Design the shaft that swings a small robot's arm, 80 a year. Positions in mm run inward along the axis from the centre of the 24 mm shoulder ball.

In order along it: two 8 × 12 × 3.5 bearings at 13.4 and 18.5 (inner rings 9.4 outside), a brass plate from 22, a free gear from 23.3, a keyed washer from 28.1 to 30.1, a 40 N wave spring, and an M8 × 0.75 nut from 32.5 to 34.5. The washer's bore has flats 7.15 apart.

The ball also pivots on the shaft, about a crosswise M3 screw through its centre, from 15° to 60° off vertical. Its slot is 5.6 wide, from 1.5 in front of the axis to 4.1 behind, with a 0.5 friction washer on the rear side. The slot's floor lies 4.8 beyond centre.

Elbow leads with 4 × 2.8 plugs must pass through from end to end. A push on the hand brings 0.73 N m, in swing or sideways.

The shaft is a journal, a clutch spindle and a cable duct at once. I turn it from 303 stainless, which machines well and keeps a fine thread, then mill the tongue and flats.

The 8 mm journal has a 5.5 mm bore, enough for the 4 × 2.8 mm plugs (4.9 mm across corners). Flats 7 mm apart key the washer and leave 0.75 mm of wall. There 0.73 N m gives about 16 MPa in shear, so the thin wall is safe.

A 9 mm head forms the shoulder for the first bearing and touches only its inner ring. Beyond it the head is milled to a tongue 2.6 mm thick, from 1 to 3.6 mm behind the axis. That offset lets the bore open beside the tongue, so the leads go straight on into the ball. The friction washer fills the remaining 0.5 mm to the slot's side.

The tongue carries the M3 thread at the ball's centre. Its end is rounded to 4.5 mm radius, and so clears the slot's floor.

The part in CadQuery (millimetres):

```python
"""Shoulder shaft. Hollow for the elbow's leads and their plugs; M8 x 0.75 for the clutch nut; its tongue reaches the ball's centre."""

import math

import cadquery as cq

SIDES = (1, -1)  # behind the axis, in front of it
ARM_BEARING = (8, 12, 3.5)
OUTER_BEARING_AT = 13.4
SHAFT_HEAD_D = 9
SHAFT_END = 35.3
SHAFT_BORE = 5.5
SHAFT_FLATS = 7
FLATS_AT = 27.8
TONGUE_ROOT, TONGUE_FROM, TONGUE_TO, SHAFT_BORE_END = 12.2, 1, 3.6, 12


def block(x, y, z):
    """A box between two values on each axis."""
    size = [abs(b - a) for a, b in (x, y, z)]
    return cq.Workplane("XY").box(*size).translate((sum(x) / 2, sum(y) / 2, sum(z) / 2))


head_r = SHAFT_HEAD_D / 2
ball_mid = head_r * math.sqrt(0.5)

shaft = (
    cq.Workplane("XZ")
    .moveTo(0, -head_r)
    .threePointArc((ball_mid, -ball_mid), (head_r, 0))
    .lineTo(head_r, OUTER_BEARING_AT)
    .lineTo(ARM_BEARING[0] / 2, OUTER_BEARING_AT)
    .lineTo(ARM_BEARING[0] / 2, SHAFT_END - 0.4)
    .lineTo(ARM_BEARING[0] / 2 - 0.4, SHAFT_END)
    .lineTo(SHAFT_BORE / 2 + 0.3, SHAFT_END)
    .lineTo(SHAFT_BORE / 2, SHAFT_END - 0.3)
    .lineTo(SHAFT_BORE / 2, SHAFT_BORE_END)
    .lineTo(0, SHAFT_BORE_END - SHAFT_BORE * 0.3)
    .close()
    .revolve(360, (0, 0, 0), (0, 1, 0))
    .cut(block((-5, 5), (-5, TONGUE_FROM), (-5, TONGUE_ROOT)))
    .cut(block((-5, 5), (TONGUE_TO, 5), (-5, TONGUE_ROOT)))
    .cut(cq.Workplane("XZ").circle(3 / 2).extrude(-5))  # M3
)
for s in SIDES:  # these key the clutch washer
    shaft = shaft.cut(block((-5, 5), (s * SHAFT_FLATS / 2, s * 5), (FLATS_AT, SHAFT_END)))

result = shaft
```
